A delivery robot's screen and head overhang its front posts, and guests lean on them. One cross member has to take that load to the posts. It lies on the top deck, 3 mm thick, and is held at x = ±204 mm by the M5 screws that go down through the deck into the posts' ends; a key needs access from above. Two forward-reaching members, 20 mm high, will be welded to its front face at x = ±42. The worst load is 200 N downward, 145 mm ahead of the posts' axes. Door shafts come up through notches in the deck 30 mm ahead of those axes, near the posts, and end 7.5 mm above it. The robot is used indoors, and we build 3,000 a year.

An overhung load twists this member as well as bending it, so I use a closed section: 20 mm square steel tube with 2 mm walls, 426 mm long. Bending is 100 × 162 = 16,200 N mm on 787 mm³, about 21 MPa. Each end takes half the twist, 14.5 N m, which is 11 MPa of shear where the tube is closed. Steel also welds easily to the two forward members, and the frame is powder-coated afterwards. Both ends are sawn at 45 degrees, from 426 mm at the bottom to 386 at the top. That opens the tube over the posts, so the screws clamp only the lower wall through 5.5 mm holes and a key reaches them from above. The twist leaves through that wall, and this is the part's weakest spot. The tube tips over the front edge of its flat underside, 8 mm ahead of the screw, and pulls on the screw with 14,500 / 8, about 1,800 N. Half of that bends the wall on each side of the head. Under a plain head, 9.5 mm across, the lever is 3.25 mm, and a strip about 20 mm wide sees roughly 220 MPa, too near the 235 MPa at which S235 yields. So the screws need flanged heads, 11.8 mm across: they cut the lever to 2.1 mm and the stress to about 140 MPa. Clamping through the full height would need long screws and would squeeze the tube. Two mitres and two holes are all the work.

The model, in OpenSCAD:

```openscad
// Head beam. Lies on the top deck from one front post to the other. The mitres open its ends for the posts' screws.

$fn = 96;
eps = 0.01;

FRONT_POST = [204, 58];

BEAM = 20;
BEAM_WALL = 2;
BEAM_END = 213;


module rounded(width, length, radius) {
    offset(r = radius)
        square([width - 2 * radius, length - 2 * radius], center = true);
}


// Round holes from the XY plane, upwards.
module holes(diameter, points, depth) {
    for (p = points)
        translate([p[0], p[1], -eps])
            cylinder(d = diameter, h = depth + 2 * eps);
}


module beam_section() {
    translate([0, BEAM / 2])
        difference() {
            rounded(BEAM, BEAM, BEAM_WALL);
            square(BEAM - 2 * BEAM_WALL, center = true);
        }
}


// The beam's side view, with a mitre at each end.
module mitres() {
    low = BEAM_END + eps;
    high = BEAM_END - BEAM - eps;
    polygon([[low, -eps], [high, BEAM + eps], [-high, BEAM + eps], [-low, -eps]]);
}


module beam() {
    difference() {
        intersection() {
            rotate([90, 0, 90])
                linear_extrude(2 * (BEAM_END + eps), center = true)
                    beam_section();
            rotate([90, 0, 0])
                linear_extrude(2 * BEAM, center = true)
                    mitres();
        }
        holes(5.5, [for (side = [-1, 1]) [side * FRONT_POST[0], 0]], depth = BEAM_WALL);
    }
}

beam();
```
